- Moving half of a drone arm's folding hinge; it holds the arm's tube.
- Datum: the split plane on the arm's axis, z outward, x toward the pin.
- Pin: 8 mm, at x 41, z -9, square to the arm. It turns in a fork 44 mm wide inside, through 136°.
- Arm tube: carbon, 50 mm outside, with 4.1 mm rivet holes at z 45, 20° to each side of x.
- The fixed half's shell fills the side away from the pin up to z 53.
- A locking sleeve slides over both halves. Its bore is a cone of 5° a side, 65.6 mm across at z 15 and narrowing to z 40, then an M60 x 2 thread from z 57 to 69.5. Its end lip is at z 75.5.
- Up to four leads pass through; keep 40 mm of bore.
- Load, sleeve shut: 430 N of lift at z 621, 20° off the pin's axis, toward x on the front arms and away from it on the rear ones.
- Spray and fertiliser; 1,600 a year.

A half shell, a full ring, an offset pin barrel and a web between them would mean milling away most of a billet. At 1,600 a year I cast it in A356 by the lost-wax process and machine the tube's bore, the barrel's sides, the split faces, the ribs, the thread, its relief and the holes. As cast, sizes of 45 to 65 mm scatter by some 0.3 mm each way, which could use up the tube's 0.3 mm of play and the hinge's gaps of 0.2 to 0.3 mm, and let the sleeve jam on this half's ribs before it draws in the other half, so these faces are cast with 0.5 mm to spare.

The tube sits 68 mm deep in a 50.3 mm bore, which leaves room for adhesive. Only the outer 19 mm is a closed ring; the rest is the half shell. The bending at the mouth is 430 x 0.549 = 236 N m. Over two thirds of the depth that makes a 5.2 kN couple, which presses the tube's inner end against the half shell alone. On the front arms the lift leans toward the pin and so presses that end partly out of the shell, which then backs only 25 x (1 - sin 20°) = 16.4 mm of its width. Over 34 x 16.4 mm that is about 9 MPa on average, and 19 MPa at the inner end. Two countersunk rivets set the tube's angle and back up the bond.

Four narrow ribs lie on the sleeve's cone, so it bears on known places. Pulled along the M60 x 2 thread, it closes the halves and takes the bending off the pin.

The barrel is 43.6 mm wide, 0.2 mm clear of each ear, with its hole reamed. The 44 mm cable bore has a rounded mouth where the leads bend in folding.

The model, in build123d:

```python
"""Hinge knuckle. The brief's datum, the split plane, is at z = 71 here; the axes point the same ways."""

from math import cos, radians, sin, tan
from typing import NamedTuple
from build123d import *

ARM_D = 50
HINGE_TILT = 20
PIN_X, PIN_Z, PIN_D = 41, 62, 8
FORK_IN = 22
FORK_OUT = 34
EAR_R = 9
BARREL_D = 60
CABLE_BORE = 44
SPLIT_Z, SPLIT_GAP, TUBE_Z, NOSE_Z, KNUCKLE_Z = PIN_Z + EAR_R, 0.3, 75, 124, 143
MOUTH_ROUND = 3  # where the leads bend over the bores' edges
RIVET_D, RIVET_SINK, RIVET_Z = 4, 8, 116  # two rivets under the sleeve clock the tube and back up its bond
LOCK_RELIEF = 3.15
LOCK_FROM = 128
TAKE_UP = 3.5  # what the sleeve has left to travel once its cone bears
RIB_Z, RIB_W, SEAT_R, SEAT_ANGLE = (90, 95, 100, 105), 2.5, 32.8, 5  # the ribs lie on a cone, which the sleeve draws shut
SLEEVE_FROM = 86
Y = Vector(0, 1, 0)
Z = Vector(0, 0, 1)
BOTH = (1, -1)


class Bore(NamedTuple):
    """A drilled hole; tap is its thread's size, sink the diameter of its countersink."""
    at: Vector
    along: Vector
    d: float
    depth: float
    tap: float = 0
    tap_depth: float = 0
    sink: float = 0


def rod(at, along, d, length):
    return Solid.make_cylinder(d / 2, length, Plane(origin=Vector(at), z_dir=Vector(along)))


def slab(x, y, z):
    """A block between two values on each axis."""
    x, y, z = sorted(x), sorted(y), sorted(z)
    return Solid.make_box(x[1] - x[0], y[1] - y[0], z[1] - z[0], Plane(origin=(x[0], y[0], z[0])))


def cut(*tools):
    add(list(tools), mode=Mode.SUBTRACT)


def drill(holes):
    cut(*[rod(h.at - h.along * 0.3, h.along, h.d, h.depth + 0.3) for h in holes])
    if any(h.tap for h in holes):
        cut(*[rod(h.at - h.along * 0.3, h.along, h.tap, h.tap_depth + 0.3) for h in holes if h.tap])
    if any(h.sink for h in holes):
        cut(*[Solid.make_cone(h.sink / 2 + 0.3, 0, h.sink / 2 + 0.3, Plane(origin=h.at - h.along * 0.3, z_dir=h.along)) for h in holes if h.sink])


def outline(points, radius=0, plane=Plane.XY):
    """A polygon on a plane; radius rounds all corners, or each by its own value."""
    area = sum(a[0] * b[1] - a[1] * b[0] for a, b in zip(points, [*points[1:], points[0]]))
    face = Face(Wire.make_polygon([Vector(*p) for p in (points if area > 0 else points[::-1])]))
    for point, r in zip(points, radius if isinstance(radius, (list, tuple)) else [radius] * len(points)):
        if r:
            face = face.fillet_2d(r, [min(face.vertices(), key=lambda v: (Vector(v) - Vector(*point)).length)])
    return plane * face


def turned(profile, radius=0):
    """A body about Z from its points (radius, height)."""
    return Solid.revolve(outline(profile, radius, Plane.XZ), 360, Axis.Z)


def ring_groove(z, width, d):
    return rod(Z * z, Z, d + 10, width) - rod(Z * z, Z, d, width)


def prism(face, way):
    return Solid.extrude(face, Vector(way))


def polar(r, angle, z=0):
    return Vector(r * cos(radians(angle)), r * sin(radians(angle)), z)


def seat(z):
    return SEAT_R - (z - SLEEVE_FROM) * tan(radians(SEAT_ANGLE))


RIBS = [p for z in RIB_Z for p in ((BARREL_D / 2, z - 1), (seat(z), z), (seat(z + RIB_W), z + RIB_W), (BARREL_D / 2, z + RIB_W + 1))]


def bore_mouth(z, side):
    """The rounding of the cable bore where it opens at z toward that side."""
    inner, outer, deep = CABLE_BORE / 2, ARM_D / 2 + 0.1, z - side * (MOUTH_ROUND + 0.3)
    return turned([(0, deep), (inner, deep), (inner, z), (outer, z), (outer, z + side * 0.2), (0, z + side * 0.2)], [0, 0, MOUTH_ROUND, 0, 0, 0])


PIN_BORE = Bore(Vector(PIN_X, FORK_OUT, PIN_Z), -Y, PIN_D, 2 * FORK_OUT + 4)


def tube_seat(past=0):
    r = ARM_D / 2 + 0.15
    return turned([(0, TUBE_Z), (r, TUBE_Z), (r, KNUCKLE_Z - 0.7), (r + 0.7, KNUCKLE_Z), (r + 0.7, KNUCKLE_Z + 1 + past), (0, KNUCKLE_Z + 1 + past)])


def rivet_holes():
    return [Bore(polar(BARREL_D / 2, s * HINGE_TILT, RIVET_Z), -polar(1, s * HINGE_TILT), RIVET_D + 0.1, 9, sink=RIVET_SINK) for s in BOTH]


def knuckle_body():
    """The moving half of the hinge; the arm's tube is bonded and riveted into it."""
    r, half, start = BARREL_D / 2, FORK_IN - 0.2, SPLIT_Z + SPLIT_GAP
    with BuildPart() as knuckle:
        add(turned([(0, start), (r, start), *RIBS, (r, KNUCKLE_Z - 1), (r - 1, KNUCKLE_Z), (0, KNUCKLE_Z)]))
        cut(slab((-40, SPLIT_GAP), (-40, 40), (0, NOSE_Z + SPLIT_GAP)))
        add(rod((PIN_X, half, PIN_Z), -Y, 2 * EAR_R - 1, 2 * half))
        web = outline([(15, start), (PIN_X - 10, start), (PIN_X - 6, PIN_Z), (PIN_X + 6, PIN_Z + 5), (PIN_X - 3, SLEEVE_FROM - TAKE_UP), (15, SLEEVE_FROM - TAKE_UP)], plane=Plane.XZ)
        add(prism(Pos(0, half) * web, -Y * 2 * half))
        cut(tube_seat(), rod(Z * SPLIT_Z, Z, CABLE_BORE, KNUCKLE_Z))
        cut(bore_mouth(start, -1))
    return knuckle.part


with BuildPart() as knuckle:
    add(knuckle_body())
    cut(ring_groove(LOCK_FROM - LOCK_RELIEF, LOCK_RELIEF, BARREL_D - 3))
    drill([PIN_BORE, *rivet_holes()])

result = knuckle.part
```
